An electric screw actuator closes the jaw of a robot's coupler and pushes back on its rear mount with 1,500 N, 1,800 N at peak, along the drawbar. Design that mount. It stands on the flat top of a 12 mm steel drawbar, which can be drilled and reached from below. The actuator's eye is 20 mm wide, with a 10 mm outside radius and a hole for an 8 mm pin. The pin lies across the drawbar, 24 mm above its surface. The actuator's body, wider than the eye, begins 14 mm from the pin's axis. The thrust reverses when the jaw opens, and the mount mustn't creep. One goes into each of 150 robots a year.

Screws alone would hold this thrust by friction, and a mount that slips once has lost its place. So two M5 screws from below clamp it, and two 5 mm spring pins take the thrust: 900 N each at peak. The thrust also tips the block, with 1,800 × 24 = 43,200 N mm, and this the screws must hold. They stand 5 and 19 mm from the edge it tips over, so the farther one takes 43,200 × 19/(19² + 5²) = 2,100 N. Class 8.8 screws, tightened to 5.5 N m, clamp with about 6,500 N each.

The block is S235, sawn from flat bar to 36 × 24 × 34 mm and milled with a 20.4 mm slot, which leaves the eye 0.2 mm a side. At 24 mm long it ends 12 mm from the pin's axis, short of the actuator's body.

The base is 12 mm thick. It leaves 2 mm under the eye and room for blind pin holes 8.5 mm deep, which stop the spring pins from travelling up. The arms are 7.8 mm thick, so the pin bears on them with 1,800/(2 × 7.8 × 8) = 14 MPa. Both arms are reamed in one pass.

The part in CadQuery (millimetres):

```python
"""Clevis."""

import cadquery as cq

CLEVIS_W, CLEVIS_L, CLEVIS_H, CLEVIS_SLOT, CLEVIS_BASE, CLEVIS_PIN_Z, CLEVIS_SCREW_Y = 36, 24, 34, 20.4, 12, 24, 7
CLEVIS_PIN, SHEAR_PIN, SHEAR_PIN_X, SHEAR_DEPTH = (8, 12, 36.2, 7, 1), (5, 20), 12.5, 8.5  # two spring pins take the clamp's thrust
ON_BASE = (True, True, False)

slot = (
    cq.Workplane("XY", origin=(0, 0, CLEVIS_BASE))
    .box(CLEVIS_SLOT, CLEVIS_L, CLEVIS_H, centered=ON_BASE)
)

shear_hole = (
    cq.Workplane("XZ")
    .polyline([
        (0, 0),
        (SHEAR_PIN[0] / 2, 0),
        (SHEAR_PIN[0] / 2, SHEAR_DEPTH),
        (0, SHEAR_DEPTH + 0.3 * SHEAR_PIN[0]),
    ])
    .close()
    .revolve(360, (0, 0), (0, 1))
)

clevis = (
    cq.Workplane("XY")
    .box(CLEVIS_W, CLEVIS_L, CLEVIS_H, centered=ON_BASE)
    .cut(slot)
    .edges("|Y").edges(">Z").chamfer(1)
    .faces(">X").workplane(origin=(0, 0, CLEVIS_PIN_Z))
    .hole(CLEVIS_PIN[0])
    .faces("<Z").workplane(origin=(0, 0, 0))
    .pushPoints([(0, -CLEVIS_SCREW_Y), (0, CLEVIS_SCREW_Y)])
    .hole(5)
    .cut(shear_hole.translate((-SHEAR_PIN_X, 0, 0)))
    .cut(shear_hole.translate((SHEAR_PIN_X, 0, 0)))
)

result = clevis
```
